- Clamps a track idler wheel on its axle, and shields the screw from kerbs and rubble.
- Datum: the wheel's screw seat, at the bottom of a recess 44 mm across and 11 mm deep.
- Round that recess the wheel has a flat floor, 150 mm across.
- An M12 socket screw (head 18 mm across, 12 mm high) goes through into the axle and pulls with about 20 kN.
- A push-in plastic cover for a 27 mm hole closes the screw's pocket. Its skirt is 7 mm deep and it stands 2 mm proud.
- Nothing may pass the track's edge, 31 mm above the seat.
- It turns with the wheel, in mud and spray. 400 a year.

The clamp force has to reach the seat, not the wheel's outer floor. A 43.6 mm spigot therefore stands on the seat, and the 85 mm head stays 0.5 mm clear of the floor around it.

Under the screw head the cap is 15 mm thick. The head bears on π/4 × (18² − 13.5²) = 111 mm², so 20 kN presses with 180 MPa. Alloy 6061-T6 yields at about 270 MPa, which is enough, but the screw needs a torque limit.

The pocket is 27 mm across and 14 mm deep. It sinks the 12 mm head and leaves room round it for the cover's skirt. Overall height is 29 mm, so the cover ends level with the track's edge.

The cap is round throughout, so it is turned from bar and then anodised. A 4 mm radius on the rim lets it glance off a kerb.

The part in OpenSCAD (millimetres):

```openscad
// Idler cap. z runs outward along the wheel's axis from the middle of the track, so the wheel's screw seat lies at z = 59.

$fn = 180;

CLEAR_12 = 13.5;
WHEEL_OUT = 78;
WHEEL_SEAT = 59;
WHEEL_RECESS = 44;
CAP_RECESS = 27;
DISH_Z = WHEEL_OUT - 8;
IDLER_CAP_Z = WHEEL_OUT + 10;

spigot = WHEEL_RECESS - 0.4;
seat = DISH_Z + 0.5;
cap_d = 85;
chamfer = 1;
rounding = 4;

// The half section of the cap, as (radius, z)
module section() {
    polygon(concat(
        [
            [CLEAR_12 / 2, WHEEL_SEAT],
            [spigot / 2 - chamfer, WHEEL_SEAT],
            [spigot / 2, WHEEL_SEAT + chamfer],
            [spigot / 2, seat],
            [cap_d / 2, seat]
        ],
        [for (i = [0:24]) let (a = i * 90 / 24)
            [cap_d / 2 - rounding + rounding * cos(a),
             IDLER_CAP_Z - rounding + rounding * sin(a)]],
        [
            [CAP_RECESS / 2 + chamfer, IDLER_CAP_Z],
            [CAP_RECESS / 2, IDLER_CAP_Z - chamfer],
            [CAP_RECESS / 2, WHEEL_SEAT + 15],
            [CLEAR_12 / 2, WHEEL_SEAT + 15]
        ]
    ));
}

module cap() {
    rotate_extrude() section();
}

cap();
```
